Between a robot's rolling forearm joint and its wrist, 280 mm apart face to face, a hollow link is needed.

Rear, at the hub:
- 136 mm face, spigot 84 mm x 4, eight M5 threads on 124, one 4 mm dowel. This joint is made last, with the wrist already on.

Front, at the wrist:
- 114 mm face, 88 H7 socket for a 3 mm spigot, with an O-ring gland round its mouth and a rubber cable grip on its floor, eight M5 threads on 103, one 4 mm dowel. This joint is made first, on the bench.

Inside:
- A plastic sleeve, 80 mm outside and 278 long, in which coiled leads wind and unwind. It must be held straight and shut in.

Loads at the rear face: about 85 N m of bending at rest and twice that at 1 g; 98 N m of torsion. Washed down, so both joints must be tight. Low mass. 400 a year.

The sleeve sets the inside and the two joints set the ends. Strength hardly matters: with 92 mm outside and 83 mm inside, 170 N m gives 170,000 / 25,800 = 7 MPa. A 4.5 mm wall in A356 is chosen because it casts well and is light. The part is cast with its core and turned at 400 a year; from solid bar most of the metal would become chips.

- **Bore:** 80.4 mm only on short lands at the ends, which hold the sleeve. Between them it stays at 83 mm, so there is no long bore to finish. The hub's spigot and the wrist's cable grip shut the sleeve in, with 1 mm of play.
- **Flanges:** 12 mm thick, 136 and 114 mm across.
- **Access:** the wrist's screws sit close to the tube. Eight 9.5 mm holes in the rear flange, on the same 103 mm circle, let a long driver reach them. The hub's screws lie further out and are reached from beside the tube.
- **Joints:** an 84 mm socket with an O-ring gland at the rear, and an 88 x 3 mm spigot in front, where the O-ring lies in the wrist's gland. The 4.1 mm dowel holes only locate.

CAD program (CadQuery, mm):

```python
"""Forearm tube, along z: the rear face is at z = 205 and the front face at z = 485."""

import math
import cadquery as cq

LEAD_IN = 0.5
CLEARANCE = {3: 3.4, 4: 4.5, 5: 5.5, 6: 6.6, 8: 9, 10: 11, 12: 14, 16: 18}
DRILL_POINT = 140


def polar(r, angle, centre=(0, 0)):
    return (centre[0] + r * math.cos(math.radians(angle)), centre[1] + r * math.sin(math.radians(angle)))


def spun(profile):
    """A round body from its half section: points (radius, level)."""
    return cq.Workplane("XZ").polyline(profile).close().revolve(360, (0, 0, 0), (0, 1, 0))


def reamed_hole(d, depth):
    """The cutter for a reamed hole, from the origin up along z."""
    drill_r, drill_depth = (d - 0.2) / 2, depth + 0.5
    point = drill_r / math.tan(math.radians(DRILL_POINT / 2))
    return spun([(0, 0), (d / 2, 0), (d / 2, depth), (drill_r, depth), (drill_r, drill_depth), (0, drill_depth + point)])


ORING_ROOM = (4, 1.15)
DOWEL_PLAY = 0.1  # a dowel that only locates is tight in one piece, and slips into a hole so much wider in the other
TUBE_START, TUBE_END, TUBE_D, TUBE_FLANGE_T = 205, 485, 92, 12
COIL_SLEEVE = (80, 2)  # a smooth plastic tube between the coiled leads and the casting: outside, wall
TUBE_BORE, TUBE_LAND, TUBE_CORE = COIL_SLEEVE[0] + 0.4, 14, 83  # bored for that sleeve at both ends, and cored wider between
TUBE_FLANGES, TUBE_PCDS, TUBE_SPIGOT, TUBE_SOCKET = (136, 114), (124, 103), (88, 3), (84, 5)
TUBE_DOWELS = [polar(TUBE_PCDS[0] / 2, 90), polar(TUBE_PCDS[1] / 2, 67.5)]


def tube_socket():
    """The half section of the socket for the hub, from its O-ring gland to its floor."""
    r, gland, floor = TUBE_SOCKET[0] / 2, TUBE_START + ORING_ROOM[1], TUBE_START + TUBE_SOCKET[1]
    return [(r + ORING_ROOM[0] / 2, TUBE_START), (r + ORING_ROOM[0] / 2, gland), (r + LEAD_IN, gland), (r, gland + LEAD_IN), (r, floor), (TUBE_BORE / 2 + LEAD_IN, floor), (TUBE_BORE / 2, floor + LEAD_IN)]


def tube_waist(bore=TUBE_BORE):
    """The half section of the cored length between the two lands, from their bore."""
    rise, low, high = (TUBE_CORE - bore) / 2, TUBE_START + TUBE_LAND, TUBE_END - TUBE_LAND + 6
    return [(bore / 2, low + 3 - rise), (TUBE_CORE / 2, low + 3), (TUBE_CORE / 2, high - 3), (bore / 2, high - 3 + rise)]


(rear, front), t = (d / 2 for d in TUBE_FLANGES), TUBE_FLANGE_T
spigot, tip = TUBE_SPIGOT[0] / 2, TUBE_END + TUBE_SPIGOT[1]
tube = spun([
    (rear - LEAD_IN, TUBE_START), (rear, TUBE_START + LEAD_IN), (rear, TUBE_START + t), (TUBE_D / 2, TUBE_START + t),
    (TUBE_D / 2, TUBE_END - t), (front, TUBE_END - t), (front, TUBE_END - LEAD_IN), (front - LEAD_IN, TUBE_END),
    (spigot, TUBE_END), (spigot, tip - LEAD_IN), (spigot - LEAD_IN, tip), (TUBE_BORE / 2, tip),
    *tube_waist()[::-1], *tube_socket()[::-1],
])

rear_face = cq.Workplane("XY", origin=(0, 0, TUBE_START))
front_face = cq.Workplane("XY", origin=(0, 0, TUBE_END))
tube = (
    tube
    # Hub screws
    .copyWorkplane(rear_face).polarArray(TUBE_PCDS[0] / 2, 22.5, 360, 8).circle(CLEARANCE[5] / 2).cutBlind(t + 1)
    # Driver holes
    .copyWorkplane(rear_face).polarArray(TUBE_PCDS[1] / 2, 0, 360, 8).circle(9.5 / 2).cutBlind(t + 1)
    # Wrist screws
    .copyWorkplane(front_face).polarArray(TUBE_PCDS[1] / 2, 0, 360, 8).circle(CLEARANCE[5] / 2).cutBlind(-(t + 1))
)

# Hub dowel hole and wrist dowel hole
dowel_hole = reamed_hole(4 + DOWEL_PLAY, 6)
tube = tube.cut(dowel_hole.translate((*TUBE_DOWELS[0], TUBE_START)))
tube = tube.cut(dowel_hole.rotate((0, 0, 0), (1, 0, 0), 180).translate((*TUBE_DOWELS[1], TUBE_END)))

result = tube
```
